A vacuum chamber stands on two cross members inside a welded, powder-coated steel cabinet frame. Design the cross member; 120 are needed a year.

Positions are from the middle of its length and its top face.
- It joins two steel side rails whose inner faces are 740 mm apart.
- The chamber rests on the top face. Two M8 bolts come up from below at ±190 mm.
- A steel sleeve round each bolt, 12 mm outside and 40 mm long, takes the clamping force; the member holds both sleeves.
- A generator cradle hangs against the underside, 40 mm down, on M5 blind rivet nuts at ±240 mm. They need 7 mm holes with a small countersink. Each carries up to 60 N.
- Worst load: with the heavy chamber door open, 1.4 kN bears down at one bolt.

The load is a bending one on a short span, and everything round it is welded steel, so I take S235 square tube, 40 x 40 x 3, sawn to 740 mm. Its depth matches the sleeves.

With 1.4 kN at 180 mm from one end, the moment is 1400 x 180 x 560 / 740 = 191 Nm. At the bolt hole about 3.4 cm³ of section modulus is left, which gives 56 MPa, far below yield.

The sleeve holes are 12.2 mm through top and bottom walls, each with a 2 mm bevel, so that the weld can be ground flush and the chamber sits flat. The rivet nut holes go through the lower wall only, 7 mm with a 0.5 mm countersink. All are drilled in a jig before the frame is welded; coating comes afterwards.

CAD program (FreeCAD, mm):

```python
"""Chamber bearer. The origin is in the middle of the tube, so the top face is at z = 20."""

import FreeCAD as App
import Part
from FreeCAD import Vector

UP = Vector(0, 0, 1)
DOWN = Vector(0, 0, -1)

LEAD_IN = 0.5  # at the mouth of a seat
RIVET_NUT = {4: (6, 4.7, 8.7, 4.5), 5: (7, 5.6, 9.8, 5.5), 6: (9, 7.2, 11.2, 6.5)}  # hole, bore of the neck, length as set, thread
WIDTH = 870
PLATE = 2  # inner sheet work
TUBE, TUBE_WALL, TUBE_R = 40, 3, 4.5
SILL_W = 25
POST_X = WIDTH / 2 - SILL_W - TUBE / 2
CROSS_L = 2 * POST_X - TUBE
SPACER_HOLE = 12.2
SPACER_BEVEL = 2
SPACER_ENDS = [(Vector(x, 0, way.z * TUBE / 2), way) for x in (-190, 190) for way in (DOWN, UP)]
GENERATOR_W = 440
CRADLE_W = GENERATOR_W + 2 * PLATE
CRADLE_SCREWS = [(Vector(side * (CRADLE_W / 2 + 18), 0, -TUBE / 2), DOWN) for side in (-1, 1)]
FRAME_SEATS = [(SPACER_HOLE, SPACER_BEVEL, SPACER_ENDS),  # hole, bevel for a weld or a head, places
               (RIVET_NUT[5][0], LEAD_IN, CRADLE_SCREWS)]


def slab(length, w, h, r):
    """Bar along x, about its middle, with its long edges rounded."""
    bar = Part.makeBox(length, w, h, Vector(-length / 2, -w / 2, -h / 2))
    return bar.makeFillet(r, [e for e in bar.Edges if e.BoundBox.XLength > length / 2])


def tube(length, w=TUBE):
    """Hollow section along x, about its middle."""
    outside = slab(length, w, TUBE, TUBE_R)
    inside = slab(length, w - 2 * TUBE_WALL, TUBE - 2 * TUBE_WALL, TUBE_R - TUBE_WALL)
    return outside.cut(inside)


rail = tube(CROSS_L)
for d, bevel, places in FRAME_SEATS:
    for point, way in places:
        rail = rail.cut(Part.makeCylinder(d / 2, 2 * TUBE_WALL, point, -way))
        rail = rail.cut(Part.makeCone(d / 2 + bevel, d / 2, bevel, point, -way))

result = rail
Part.show(result)
```
